A 1.2 kg gripper plugs into an adapter on a robot's wrist as one unit. This is the gripper's top piece: it centres the gripper, carries its frame and holds its electrical plug.

Datum: the adapter's flat seat, z up, on the axis.

- The adapter's socket is 66 mm across and 8.8 deep. Two 4.5 mm holes come in through its 4 mm wall, 4 mm below the seat, at +x and +y.
- Frame: two bars of 14 x 22 mm hang below at x = ±26, each with M4 threads at y = ±6. Nothing but the plug may stand above the seat, which has a 22 mm hole for it.
- Plug: 15.9 mm body, put in from below. Its flange has two M3 countersinks at a radius of 11.5 mm, at 90 and 240 degrees from +x, counted anticlockwise as seen from below.
- Worst motion: 3 g on 1.3 kg, centred 90 mm below, about 3.4 N m.
- It is removed often, by hand, with one key. 60 a year.

Everything here is round about one axis, so the head is a disc turned from 6061-T6. It is 65.94 mm across: 0.06 mm of play in the socket centres the gripper yet lets it slide in by hand. A 0.8 mm chamfer leads it in.

At 9 mm it is 0.2 thicker than the socket is deep, so the bars bear on the head and never touch the socket's rim.

Four M4 screws go down into the bars. They are countersunk, because the top face must sit flat on the adapter. The 16 mm bore takes the plug, and two M3 threads, unevenly spaced, let it go on one way only.

Two M4 threads in the rim, 10 mm deep, take the screws that hold the gripper in its adapter. The one at +x runs between two frame screws with 1.75 mm of metal on either side; that limits these screws to M4.

The part in build123d (millimetres):

```python
"""Hand head: the gripper's top piece. z is up, and the adapter's seat lies at z = -12."""

from dataclasses import dataclass
from math import cos, radians, sin
from build123d import *

PANEL_BORE = 16
PANEL_SCREWS = (11.5, (90, 240))  # radius and angles: uneven, so that the plug goes on one way only
SLIP = 0.03
ADAPTER_T = 12
HEAD_D, HEAD_T, MOUNT_SCREW_Z = 66, 9, -16  # the hand's head, which two screws from the side hold in the adapter
PILLAR_X = 26
PILLAR_HOLES = 6
PILLAR_Z = -ADAPTER_T - HEAD_T
METRIC = {2.5: (0.45, 2.9, 4.5, 2), 3: (0.5, 3.4, 5.5, 2.5), 4: (0.7, 4.5, 7, 3), 5: (0.8, 5.5, 8.5, 4), 6: (1, 6.6, 10, 5), 8: (1.25, 9, 13, 6), 10: (1.5, 11, 16, 8)}


def outline(*points):
    """A face from its corners. A third number rounds that corner, or chamfers it if negative."""
    with BuildSketch() as sketch:
        Polygon(*[p[:2] for p in points], align=None)
        for u, v, size in [p for p in points if len(p) > 2]:
            corner = sketch.vertices().sort_by_distance((u, v, 0))[0]
            fillet(corner, size) if size > 0 else chamfer(corner, -size)
    face = sketch.face()
    return face if face.normal_at().Z > 0 else -face


def lathe(*points, plane=Plane.XY, mode=Mode.ADD):
    """Revolves an outline of (radius, height) about the plane's normal."""
    revolve(Plane(plane.origin, plane.x_dir, -plane.y_dir) * outline(*points), Axis(plane.origin, plane.z_dir), mode=mode)


def along_x(x=0, y=0, z=0, way=1):
    return Plane((x, y, z), (0, 1, 0), (way, 0, 0))


def along_y(x=0, y=0, z=0, way=1):
    return Plane((x, y, z), (1, 0, 0), (0, way, 0))


def along_z(x=0, y=0, z=0, way=1):
    return Plane((x, y, z), (1, 0, 0), (0, 0, way))


def polar(radius, angle):
    return radius * cos(radians(angle)), radius * sin(radians(angle))


def corners(x, y, at=(0, 0)):
    return [(at[0] + i * x, at[1] + k * y) for i, k in ((-1, -1), (1, -1), (1, 1), (-1, 1))]


@dataclass(frozen=True)
class Holes:
    """Like holes in one face; the plane's normal points out of the work."""

    plane: Plane
    spots: list
    d: float
    depth: float
    kind: str = "plain"  # plain, tapped or reamed
    blind: bool = False
    counterbore: tuple = ()
    countersink: float = 0
    pitch: float = 0

    def places(self, sunk=True):
        """Where the head of each screw bears."""
        return [self.plane.location * Pos(u, v, -self.counterbore[1] if self.counterbore and sunk else 0) for u, v in self.spots]

    def threads(self):
        ends = [(p.position, (p * Pos(0, 0, -self.depth)).position) for p in self.places(False)]
        return [{"male": False, "d": self.d, "pitch": self.pitch, "from": list(a), "to": list(b)} for a, b in ends]


def clear(plane, spots, thread, depth, sunk=0, flush=False):
    """Clearance holes; sunk: the depth of a counterbore; flush: a countersink for ISO 10642."""
    _, hole, head, _ = METRIC[thread]
    return Holes(plane, spots, hole, depth, counterbore=(head + 1, sunk) if sunk else (), countersink=round(2.24 * thread + 0.2, 1) if flush else 0)


def tapped(plane, spots, thread, depth, blind=False, pitch=0):
    return Holes(plane, spots, thread, depth, "tapped", blind, pitch=pitch or METRIC[thread][0])


def drill(*patterns):
    for h in patterns:
        r, end = h.d / 2, h.depth
        side = [(r, 0), (r, -end)]
        if h.counterbore:
            side[:1] = [(h.counterbore[0] / 2, 0), (h.counterbore[0] / 2, -h.counterbore[1]), (r, -h.counterbore[1])]
        if h.countersink:
            side[:1] = [(h.countersink / 2, 0), (r, r - h.countersink / 2)]
        if h.blind and h.kind != "plain":
            r, end = ((h.d - h.pitch) / 2, end + 3 * h.pitch) if h.kind == "tapped" else (r - 0.1, end + 1)
            side += [(r, -h.depth), (r, -end)]
        section = Plane.XZ * outline((0, 0), *side, (0, -end - (0.6 * r if h.blind else 0)))
        with Locations(*h.places(False)):
            add(Solid.revolve(section, 360, Axis.Z), mode=Mode.SUBTRACT)


def turned(profile, *holes):
    with BuildPart() as piece:
        lathe(*profile)
        drill(*holes)
    return piece.part


def panel_spots():
    return [polar(PANEL_SCREWS[0], angle) for angle in PANEL_SCREWS[1]]


def panel_threads(z, depth):
    return tapped(along_z(z=z, way=-1), panel_spots(), 3, depth)


def pillar_spots():
    return corners(PILLAR_X, PILLAR_HOLES)


def mount_faces(x, y):
    """Where the two screws that hold the hand come in: on its +x and +y sides."""
    return along_x(x, 0, MOUNT_SCREW_Z), along_y(0, y, MOUNT_SCREW_Z)


def hand_head_profile():
    r = (HEAD_D - 2 * SLIP) / 2
    return [(PANEL_BORE / 2, PILLAR_Z, -0.5), (r, PILLAR_Z, -0.3), (r, -ADAPTER_T, -0.8), (PANEL_BORE / 2, -ADAPTER_T)]


def hand_head_holes():
    top = along_z(z=-ADAPTER_T)
    return [panel_threads(PILLAR_Z, HEAD_T), clear(top, pillar_spots(), 4, HEAD_T, flush=True), *[tapped(face, [(0, 0)], 4, 10, blind=True) for face in mount_faces(HEAD_D / 2, HEAD_D / 2)]]


result = turned(hand_head_profile(), *hand_head_holes())
```
